- Carries one swivel castor of a driverless factory vehicle; 400 a year, one version for all four corners.
- Datum: middle of the castor's mounting face. x runs along the vehicle, y outward, z up.
- Castor: top plate 77 x 67 mm, M8 holes at 61.5 x 51.5 mm. Below the face its wheel sweeps a radius of 68 mm.
- Floor plate: steel, 5 mm, top at z = −63, cut back to 72 mm round the castor's axis. Slots can be added.
- A 30 mm square steel post stands at y = −80 to −50, its near face at x = 78 or −78. A steel rib lies along y = −80.
- On top, at two diagonal corners: a laser scanner on M5 studs at (50.7, 0.8), (50.7, −57.2) and (−7.3, −57.2); at the other two: a small unit on M4 screws at (−56, −55) and (30, −55).
- Load: 1,000 N upward from the castor. Dry indoor floor.

The castor needs a seat 63 mm above a floor that is cut away beneath it, so the piece has to stride over the wheel. I laser-cut it from 5 mm S235 and bend it to a U, which welds to floor, post and rib.

The legs are 146 mm apart inside, almost 5 mm clear of the sweeping wheel on each side. Their outer faces, at ±78 mm, meet the post at either hand. Each leg has two 12 mm tabs at y = −32 and −68, where the floor's cut-out leaves at least 5 mm beside their slots; they place it for welding.

The top runs on outward as a tapered lip to y = 37, past the castor plate's edge at 33.5. As a plain beam across the legs, 1,000 N x 146/4 = 36 Nm on a section 117 mm wide gives 75 MPa. The bends will see more, which a load test must show.

Every bridge gets both hole patterns on top, so one piece fits all corners.

CAD program (OpenSCAD, mm):

```openscad
// Castor bridge.

$fn = 96;

BASE_LOW = 30;
SKIN = 2;  // thickness of the vehicle's covers
SCANNER_X = 298;
SCANNER_Y = 230;
SCAN_AT = 62;
SCAN_DIP = 1;  // degrees that the scanner leans toward its end of the vehicle
FLOOR_T = 5;
TAB_H = 4;
BRIDGE_TAB = 12;
BRIDGE_TAB_YS = [-68, -32];
FLOOR_LOW = BASE_LOW + SKIN;
FLOOR_TOP = FLOOR_LOW + FLOOR_T;
CASTOR_X = 280;
CASTOR_Y = 220;
CASTOR_H = 100;
CASTOR_HOLES = [for (u = [-1, 1], v = [-1, 1]) [u * 30.75, v * 25.75]];  // 77 x 67 castor plate

// its legs reach this far inboard and outboard of the castor
BRIDGE_T = 5;
BRIDGE_SPAN = 146;
BRIDGE_IN = 80;
BRIDGE_OUT = 10;

// its top goes on over the castor plate
BRIDGE_LIP = 37;
BRIDGE_LIP_ROOT = 126;
BRIDGE_LIP_TIP = 84;

// from the scanner; nuts on three studs aim it
SCANNER_STUDS = [[-54, -41], [-54, 41], [-95, 0]];
SCANNER_FOOT = -25;

BRIDGE_UNIT_X = 267;
BRIDGE_UNIT_Y = 165;
BATTERY_PLUG = 76;  // length
PLATE_T = 4;
EAR = 5;
SIDES = [-1, 1];  // right, left
CLEAR_8 = 9;
eps = 0.01;

function ears(length, centre) =
    [for (s = SIDES) [centre[0] + s * (length / 2 + EAR), centre[1]]];

// Where a stud's seat is on the vehicle, seen from above.
// The scanner looks out of its corner, and so along two sides.
function stud_seat(u, v) =
    let (h = SCANNER_FOOT + PLATE_T / 2 - SCAN_AT)
    [SCANNER_X + (u + v) / sqrt(2) * cos(SCAN_DIP) + h * sin(SCAN_DIP),
     -SCANNER_Y + (v - u) / sqrt(2)];

BRIDGE_TABS = [for (u = SIDES, y = BRIDGE_TAB_YS) [u * (BRIDGE_SPAN + BRIDGE_T) / 2, y]];
BRIDGE_STUDS = [for (p = SCANNER_STUDS)
    let (seat = stud_seat(p[0], p[1]))
    [CASTOR_X - seat[0], -CASTOR_Y - seat[1]]];

foot = FLOOR_TOP - CASTOR_H;

module drill(d, points) {
    for (p = points)
        translate([p[0], p[1], -eps])
            cylinder(d = d, h = BRIDGE_T + 2 * eps);
}

// Upright rectangle with its two top corners rounded.
module arch(width, low, top, radius) {
    hull() {
        for (s = SIDES)
            translate([s * (width / 2 - radius), top - radius])
                circle(radius);
        translate([-width / 2, low])
            square([width, 1]);
    }
}

// Section of the bent sheet.
module folded() {
    difference() {
        arch(BRIDGE_SPAN + 2 * BRIDGE_T, foot, BRIDGE_T, 2 * BRIDGE_T);
        arch(BRIDGE_SPAN, foot - eps, 0, BRIDGE_T);
    }
}

module lip() {
    linear_extrude(BRIDGE_T)
        polygon([
            [-BRIDGE_LIP_ROOT / 2, BRIDGE_OUT - 1],
            [BRIDGE_LIP_ROOT / 2, BRIDGE_OUT - 1],
            [BRIDGE_LIP_ROOT / 2, BRIDGE_OUT],
            [BRIDGE_LIP_TIP / 2, BRIDGE_LIP],
            [-BRIDGE_LIP_TIP / 2, BRIDGE_LIP],
            [-BRIDGE_LIP_ROOT / 2, BRIDGE_OUT]
        ]);
}

module bridge() {
    difference() {
        union() {
            translate([0, BRIDGE_OUT, 0])
                rotate([90, 0, 0])
                    linear_extrude(BRIDGE_IN + BRIDGE_OUT)
                        folded();
            lip();
            for (p = BRIDGE_TABS)
                translate([p[0] - BRIDGE_T / 2, p[1] - BRIDGE_TAB / 2, foot - TAB_H])
                    cube([BRIDGE_T, BRIDGE_TAB, TAB_H + 1]);
        }
        drill(CLEAR_8, CASTOR_HOLES);
        drill(5, BRIDGE_STUDS);
        drill(4, ears(BATTERY_PLUG, [BRIDGE_UNIT_X - CASTOR_X, BRIDGE_UNIT_Y - CASTOR_Y]));
    }
}

bridge();
```
